- Removable right side of a cabinet full of electrics. One person lifts it off without tools, and cooling air enters through it.
- Datum: middle of the panel's lower edge, on its outer face.
- Opening: 490 mm wide, 570 mm high. The panel stands on the sill at height 0, and a stop lies 18.7 mm in at the top.
- Two locating pins with 5 mm shanks, 180 mm either side of the middle and 12 mm in, point down from its lower edge.
- Two snap-in latches, each for a cut-out of 132 x 34 mm, at 153 mm either side and 529 mm up. Their bolts slide outward behind the sheet, 20 mm high, and catch behind the opening's edges.
- Air: about 140 m³/h, through a filter behind the panel with a window of 350 x 192 mm, centred 233 mm up. No finger may pass.
- Earth: a strap runs from the cabinet to an M4 stud, welded to the panel's inner face 200 mm toward the rear and 25 mm up.
- Interlock: an inductive switch with a range of 2 mm looks at the sheet's inner face from 1.5 mm away, in the middle and 557 mm up. With the panel off, it cuts the power to laser, drives, blower and pump; other mains stays live.
- 120 a year.

Handling sets the weight, so this is a single 1.5 mm DC01 sheet, about 3.2 kg. It is laser cut, bent on four sides and powder coated, with the earth stud masked. At 486 x 568 mm it leaves 2 mm at each side and at the top.

The 18 mm flanges stiffen the sheet and stay 0.7 mm short of the stop. The side flanges end 504 mm up. Carried higher, they would stand in the way of the latch bolts, whose lower edges run at 519 mm.

The lower flange rests on the sill and has two 5.2 mm holes for the pins' shanks.

The air comes in by 200 staggered slots of 27 x 4.5 mm, which fill 342 x 185 mm and so stay within the filter's window. Together they open 234 cm²: 0.039 m³/s / 0.0234 m² = 1.7 m/s. At 4.5 mm they are too narrow for a finger.

The part in build123d (millimetres):

```python
"""Side panel, lying flat: its height runs along y, and its outer face lies on z = 0."""

from build123d import *

UP = (0, 0, 1)
RIGHT = (1, 0, 0)
BACK = (0, 1, 0)
LOW = (Align.CENTER, Align.CENTER, Align.MIN)
CUT = Mode.SUBTRACT
SIDES = (1, -1)
SHEET = 1.5
BEND_R = 1.5
OPENING_TOP = 710
SIDE_OPENING = 490
SILL_TOP = 140
PANEL_W, PANEL_H, PANEL_FLANGE = SIDE_OPENING - 4, OPENING_TOP - SILL_TOP - 2, 18
PANEL_PIN_X = 180
PANEL_PIN_IN = 12
PANEL_PIN_SHANK = 5
VENT_Z, VENT_SLOT, VENT_PITCH, VENT_COLUMNS, VENT_ROWS = 373, (27, 4.5), (35, 9), 10, 21
LATCH_X = 153
LATCH_Z = 669
LATCH_CUT = (132, 34)


def at(origin, z=UP, x=None):
    """The place whose z axis points along z."""
    return Plane(origin, x or (BACK if abs(z[0]) == 1 else RIGHT), z).location


def block(x0, x1, y0, y1, z0, z1, mode=Mode.ADD):
    with Locations(((x0 + x1) / 2, (y0 + y1) / 2, (z0 + z1) / 2)):
        Box(abs(x1 - x0), abs(y1 - y0), abs(z1 - z0), mode=mode)


def bosses(points, d, length, way=UP, mode=Mode.ADD):
    with Locations(*[at(p, way) for p in points]):
        Cylinder(d / 2, length, align=LOW, mode=mode)


def holes(points, d, depth, way=UP):
    bosses(points, d, depth, way, CUT)


def folded(plane, line, length, t=SHEET, r=BEND_R):
    """Bent sheet: its metal lies to the left of the line, and runs from the plane along its normal."""
    points = [Vector(*p) for p in line]
    ways = [(b - a).normalized() for a, b in zip(points, points[1:])]
    lefts = [Vector(-w.Y, w.X) for w in ways]
    other = [p + (a + b) * (t / (1 + a.dot(b))) for p, a, b in zip(points, [lefts[0], *lefts], [*lefts, lefts[-1]])]
    with BuildSketch(plane) as section:
        Polygon(*points, *other[::-1], align=None)
        for k, (a, b) in enumerate(zip(ways, ways[1:]), 1):
            inside, outside = (other[k], points[k]) if a.cross(b).Z > 0 else (points[k], other[k])
            for corner, radius in ((inside, r), (outside, r + t)):
                fillet(section.vertices().sort_by_distance(corner)[0], radius)
    extrude(section.sketch, length, dir=plane.z_dir)


def vent_field(x, y, columns=VENT_COLUMNS, rows=VENT_ROWS, pitch=VENT_PITCH[1]):
    """The middles of staggered slots about (x, y)."""
    return [(x + (column - (columns - 1 - row % 2) / 2) * VENT_PITCH[0], y + (row - (rows - 1) / 2) * pitch) for row in range(rows) for column in range(columns - row % 2)]


slots = vent_field(0, VENT_Z - SILL_TOP)

x = PANEL_W / 2
with BuildPart() as panel:
    folded(Plane.YZ.offset(4 - x), [(PANEL_H, -PANEL_FLANGE), (PANEL_H, 0), (0, 0), (0, -PANEL_FLANGE)], PANEL_W - 8)
    short = LATCH_Z - SILL_TOP - 25  # the side flanges end under the latch bolts
    folded(Plane.XZ.offset(-short), [(x, -PANEL_FLANGE), (x, 0), (-x, 0), (-x, -PANEL_FLANGE)], short - 4)
    block(-x, x, short + 2, PANEL_H - 4, -SHEET, 0)
    with BuildSketch():
        with Locations(*slots):
            SlotOverall(*VENT_SLOT)
        with Locations(*[(s * LATCH_X, LATCH_Z - SILL_TOP) for s in SIDES]):
            RectangleRounded(*LATCH_CUT, 2)
    extrude(amount=-SHEET, mode=CUT)
    holes([(s * PANEL_PIN_X, 0, -PANEL_PIN_IN) for s in SIDES], PANEL_PIN_SHANK + 0.2, SHEET, BACK)

result = panel.part
```
